If a rubber damper tears, this part must still keep a quadcopter's body on its frame; four are fitted per craft, 200,000 a year. Measured upward from the damper's lower end, the frame's floor lies at 1.8 to 3.3 mm with a 6.4 mm hole, and a cast spigot of the body ends at 13.3 mm, tapped M2 for 4 mm with its first 0.5 mm bored to 2. The damper's hollow between them is 4.2 mm at its narrowest and must stay free to move. The whole craft, 7 N, may hang on one of them, and at least 20 mm has to stay free above the ground, which is 26 mm below the datum.

It has to do nothing in normal flight and hold when the rubber fails. So I make it a shoulder screw: a 3 mm shank runs through the 4.2 mm hollow with 0.6 mm free all round and doesn't bridge the damper until a hard knock sideways.

The shank is 13.3 mm long and seats on the spigot's end. Tightening therefore clamps metal on metal and can't squeeze the rubber. Beyond it are 3.8 mm of M2 thread, which carry 7 N at under 4 MPa.

The head is 7.8 mm across, so it can't pass the frame's 6.4 mm hole. It is only 1.5 mm high and bevelled, which leaves the ground clearance, with a 1.5 mm hexagon socket 1 mm deep. A plain headed part in low-carbon steel with a rolled thread suits the load and the number. A thread clamped over only some 0.5 mm soon works loose under the rotors' shaking, so I lock it with a dry nylon patch, which still grips when the clamping is lost. The patch is 2 mm long and begins 0.8 mm from the tip: the first two turns start freely, and all of it ends up in the 3.3 mm of thread that engage. A screw that has been taken out is replaced by a new one, as the patch wears.

The model, in FreeCAD:

```python
"""Damper screw, drawn head up; in the craft it is turned over.
Its z = 0 is the head's bearing face, which lies at the damper's lower end. TUB_Z0, DAMPER_END and PLATE_Z0 are heights above the ground.
The thread has a dry nylon patch, 2 mm long from 0.8 mm behind the tip, which isn't drawn."""

import math
import FreeCAD as App
import Part
from FreeCAD import Vector

M2 = 2
TUB_Z0 = 28
DAMPER_END = TUB_Z0 - 1.8
DAMPER_SPIGOT, CATCH_D, CATCH_HEAD, CATCH_THREAD, CATCH_KEY = 1.5, 3, (7.8, 1.5), 3.8, (1.5, 1)  # a shoulder screw runs free through each damper; its head can't pass the frame
PLATE_Z0 = 41

CATCH_SHOULDER = PLATE_Z0 - DAMPER_SPIGOT - DAMPER_END


def damper_screw_profile(thread=M2):
    (head, high), tip = CATCH_HEAD, -CATCH_SHOULDER - CATCH_THREAD
    return [(0, tip), (thread / 2 - 0.2, tip), (thread / 2, tip + 0.25), (thread / 2, -CATCH_SHOULDER), (CATCH_D / 2, -CATCH_SHOULDER), (CATCH_D / 2, 0),
            (head / 2, 0), (head / 2, high - 0.8), (head / 2 - 1.8, high), (0, high)]


def turned(points):
    """A solid of revolution from its half section (radius, height)."""
    wire = Part.makePolygon([Vector(r, 0, z) for r, z in points + points[:1]])
    return Part.Face(wire).revolve(Vector(0, 0, 0), Vector(0, 0, 1), 360)


def hexagon(across_flats, z):
    r = across_flats / 2 / math.cos(math.pi / 6)
    corners = [Vector(r * math.cos(i * math.pi / 3), r * math.sin(i * math.pi / 3), z) for i in range(6)]
    return Part.Face(Part.makePolygon(corners + corners[:1]))


key = hexagon(CATCH_KEY[0], CATCH_HEAD[1]).extrude(Vector(0, 0, -CATCH_KEY[1]))

result = turned(damper_screw_profile()).cut(key)
Part.show(result)
```
